An upright-standing aircraft lands on four hollow legs. Each leg needs a soft end that protects it on concrete and doesn't slip or fall out.

- The leg ends in a flat, rounded plate, 1 mm thick and about 16.5 mm across both ways, with a 6 mm hole at its centre.
- The leg is made in two halves that part through the hole's axis, and is closed after this part is in place.
- Inside, above the plate: a rounded space 14.5 mm across both ways and 10 mm high.
- Hard landing: 32 N straight up on one foot.
- Outdoors all year, in sun, ozone and wet grass.
- A worn one must be replaceable when the leg is opened.
- 12,000 a year.

Because the leg opens through the hole, the foot can be a single button that the two halves trap. It needs no glue or screw. A 6 mm neck, 1 mm long, fills the hole in the plate. A 9 mm head, 1.8 mm thick, holds it from inside.

The sole is 11 mm across and 2.5 mm thick, with its lower edge rounded by 1 mm so that it doesn't catch. A 32 N landing presses on a 9 mm flat: 32 / 64 mm² = 0.5 MPa. The shoulder round the neck passes it to the plate over 67 mm², at about the same pressure.

EPDM is the rubber for sun, ozone and water. The foot is moulded with the tool parted at the sole's upper face. The head is elastic enough to be pulled out through the neck of the cavity, which saves a split tool.

The part in CadQuery (millimetres):

```python
"""Foot."""

import cadquery as cq

SHELL = 1  # thickness of the plate at the leg's end
SOLE_Z = 2.5  # top of the sole, where the plate's underside rests
FOOT_D = 11
FOOT_NECK_D = 6
FOOT_HEAD_D = 9

top = SOLE_Z + SHELL
foot = (
    cq.Workplane("XZ")
    .polyline([
        (0, 0),
        (FOOT_D / 2, 0),
        (FOOT_D / 2, SOLE_Z),
        (FOOT_NECK_D / 2, SOLE_Z),
        (FOOT_NECK_D / 2, top),
        (FOOT_HEAD_D / 2, top),
        (FOOT_HEAD_D / 2, top + 1.8),
        (0, top + 1.8),
    ])
    .close()
    .revolve(360, (0, 0, 0), (0, 1, 0))
    .faces("<Z")
    .edges()
    .fillet(1)
)

result = foot
```
